- Keeps rain out of a deck slot through which an actuator swings. It rides on the actuator.
- Datum: the deck's top face, with y forward from the robot's mid-length.
- Actuator tube: 36 mm, in the centre plane, leaning rearward at 44 degrees to the deck; its axis meets the deck at y -110. It pivots at y 52, 155 mm below the deck, and leans up to 6 degrees steeper in mid-travel. At both ends of travel it is back at 44 degrees.
- Round the slot stands a rim 9 mm high and 46 mm wide, from y -154 to -48, with round ends.
- With the actuator in, a panel lies 17 mm above the deck.
- Sun and rain outdoors. Rain must be kept out at both ends of travel; in between, a gap is allowed.
- 50 pieces a year.

The hood has to overlap the rim when the actuator rests, and lift off it freely when the actuator swings. It is a shallow oval cap, 58 x 125 mm, with a 2 mm skirt. The skirt ends 4 mm above the deck and so overlaps the rim by 5 mm. The underside clears the rim by 1.5 mm, and the top stays 2 mm below the panel.

When the tube steepens, the cap moves up and forward together. Its rear skirt is 9 mm behind the rim. It needs only about 4 mm of forward travel to rise the 5 mm that frees it, so it does not catch.

The slanted 36.2 mm bore would be awkward to machine but costs nothing extra in a print. The roof is 4.5 mm thick, which gives the sealant a band to hold on the tube. I print it in ASA for sunlight, on its top face, with supports in the bore.

CAD program (CadQuery, mm):

```python
"""Rain hood. Sealed onto the actuator's tube, which has the same slant at both ends of its travel: both ways the hood lies over the slot's rim.
z counts from the ground: the deck's top face is at z 333."""

import math
import cadquery as cq

BELLY_Z = 152
SKID = (358, 424, 4)
FLOOR_T = 2
ARCH_Z = BELLY_Z + SKID[2]
FLOOR_Z = ARCH_Z + FLOOR_T
FLOOR_BAR_H = 40
HOOD = (58, -165, -40)
HOOD_ZS = (337, 343.5, 348)
HOOD_WALL = 2
ACTUATOR_FOOT = (52, FLOOR_Z + FLOOR_BAR_H / 2)
ACTUATOR_EYE = (-165, 385)
ACTUATOR_D = 36


def oval(size, z, grow=0):
    width, y0, y1 = size
    return (
        cq.Workplane("XY", origin=(0, (y0 + y1) / 2, z))
        .slot2D(y1 - y0 + 2 * grow, width + 2 * grow, 90)
    )


ACTUATOR_L = math.dist(ACTUATOR_FOOT, ACTUATOR_EYE)


def strut(x, a, b):
    return cq.Plane(origin=(x, *a), xDir=(1, 0, 0), normal=(0, b[0] - a[0], b[1] - a[1]))


ACTUATOR = strut(0, ACTUATOR_FOOT, ACTUATOR_EYE)

hood = (
    oval(HOOD, HOOD_ZS[0])
    .extrude(HOOD_ZS[2] - HOOD_ZS[0])
    .faces(">Z")
    .edges()
    .chamfer(HOOD_WALL)
    .cut(oval(HOOD, HOOD_ZS[0], -HOOD_WALL).extrude(HOOD_ZS[1] - HOOD_ZS[0]))
    .cut(cq.Workplane(ACTUATOR).circle((ACTUATOR_D + 0.2) / 2).extrude(ACTUATOR_L))
)

result = hood
```
